The front wall of a shoulder cover has an upright slot 25 mm wide, through which an arm link 16 mm thick swings thousands of times a shift, followed near the top of its swing by its knurled thumb wheel, 20 mm across; a pair of these pieces, one on each side of the slot, must keep out fingers and hair while letting the link through. From the cover's lower edge, the part of the slot to be closed runs from 75 to 135 mm, with the link's hub behind it below that and a rubber stop above. The pieces are fixed to the inside of the wall beside the slot and carry no load but the link's push, in dust and sweat; 800 are needed a year.

Only something that yields and comes back can close a slot that a link passes through so often, so the lip is 1 mm stretch cloth. It is hot-cut, which seals the edges against fraying.

It is a plain rectangle, 19.3 × 66 mm. From the slot's middle it starts 0.2 mm out, which leaves a 0.4 mm slit between the pair: too narrow for a fingertip that only brushes past, and open enough for the lips not to overlap and jam. The lips don't fully keep out fingers and hair, though: cloth that yields to the link yields to a pushed finger too, and a hair, about 0.1 mm thick, passes the slit. The cover's designer is therefore asked for a warning beside the slot, to keep fingers away from it and tie back long hair: 20 × 60 mm, printed in white on the flat of the cover's side toward the wearer, level with the lips. A warning closes nothing, so the need stays met only in part, and whether that will do is for the lead engineer to decide.

Its other edge lies 19.5 mm out, 7 mm beyond the slot's edge, as a margin for fixing to the wall. In height it runs from 72 to 138 mm, 3 mm past the opening at each end. With no shaped edge, it fits either side.

CAD program (build123d, mm):

```python
"""Slot lip."""

from collections import namedtuple
from math import radians
from build123d import *

LIP_T, LIP_WIDTH, LIP_FROM, LIP_TO, LIP_SLIT = 1, 19.5, 72, 138, 0.4
Cloth = namedtuple("Cloth", "blank t bends base", defaults=[(), 0])


def k_factor(radius, t):
    return 0.38 if radius <= t else 0.43 if radius <= 3 * t else 0.5


def allowance(angle, radius, t):
    return radians(abs(angle)) * (radius + k_factor(radius, t) * t)


def bend_line(bend, t, share):
    """The line across the flat blank, a share of the way through a bend."""
    return Location((0, bend.y, 0), (0, 0, bend.skew)) * Pos(0, (share - 0.5) * allowance(bend.angle, bend.radius, t))


def curled(bend, t, share):
    """How the blank at that line moves as the bend is made."""
    pivot = t + bend.radius if bend.angle > 0 else -bend.radius
    return bend_line(bend, t, 0) * Pos(0, 0, pivot) * Rot(bend.angle * share, 0, 0) * Pos(0, 0, -pivot) * bend_line(bend, t, share).inverse()


def flat_places(cloth):
    """The place of each flat between the bends, with the base flat lying still."""
    places = [Location()]
    for bend in cloth.bends:
        places.append(places[-1] * curled(bend, cloth.t, 1))
    back = places[sum(bend.y < cloth.base for bend in cloth.bends)].inverse()
    return [back * place for place in places]


def bend_solids(cloth, bend):
    """The cloth within one bend: revolved where its width is even, lofted where it changes."""
    shares, face, rows = [k / 8 for k in range(9)], cloth.blank.face(), []
    for share in shares:
        line = bend_line(bend, cloth.t, share)
        cuts = sorted(face.intersect(line * Edge.make_line((-999, 0), (999, 0))).edges(), key=lambda edge: edge.center().X)
        rows.append([sorted((line.inverse() * cut @ k).X for k in (0, 1)) for cut in cuts])
    for spans in zip(*rows):
        sections = [curled(bend, cloth.t, share) * bend_line(bend, cloth.t, share) * Wire.make_polygon([(a, 0, 0), (b, 0, 0), (b, 0, cloth.t), (a, 0, cloth.t)]) for share, (a, b) in zip(shares, spans)]
        if all(abs(a - spans[0][0]) + abs(b - spans[0][1]) < 1e-4 for a, b in spans):
            axis = Axis((0, 0, cloth.t + bend.radius if bend.angle > 0 else -bend.radius), (1 if bend.angle > 0 else -1, 0, 0))
            yield Solid.revolve(Face(sections[0]), abs(bend.angle), axis.located(bend_line(bend, cloth.t, 0)))
        else:
            yield Solid.make_loft(sections)


def slot_lip_cloth():
    """Stretch cloth. Two of them close the cover's slot above the hub, only in part against fingers and hair, and the link parts them as it rises."""
    with BuildSketch() as blank:
        Polygon((LIP_SLIT / 2, LIP_FROM), (LIP_WIDTH, LIP_FROM), (LIP_WIDTH, LIP_TO), (LIP_SLIT / 2, LIP_TO), align=None)
    return Cloth(blank.sketch, LIP_T, base=(LIP_FROM + LIP_TO) / 2)


cloth = slot_lip_cloth()

places, rest, solids = flat_places(cloth), cloth.blank.faces(), []
for bend, place in zip(cloth.bends, places):
    before, after = (Plane(bend_line(bend, cloth.t, share) * Rot(-90, 0, 0)) for share in (0, 1))
    solids += [place * Solid.extrude(face, (0, 0, cloth.t)) for face in split(rest, before, Keep.BOTTOM).faces()]
    solids += [place * solid for solid in bend_solids(cloth, bend)]
    rest = split(rest, after, Keep.TOP).faces()
solids += [places[-1] * Solid.extrude(face, (0, 0, cloth.t)) for face in rest]
with BuildPart() as piece:
    add(solids[0].fuse(*solids[1:], tol=1e-4) if cloth.bends else solids[0])

result = piece.part
```
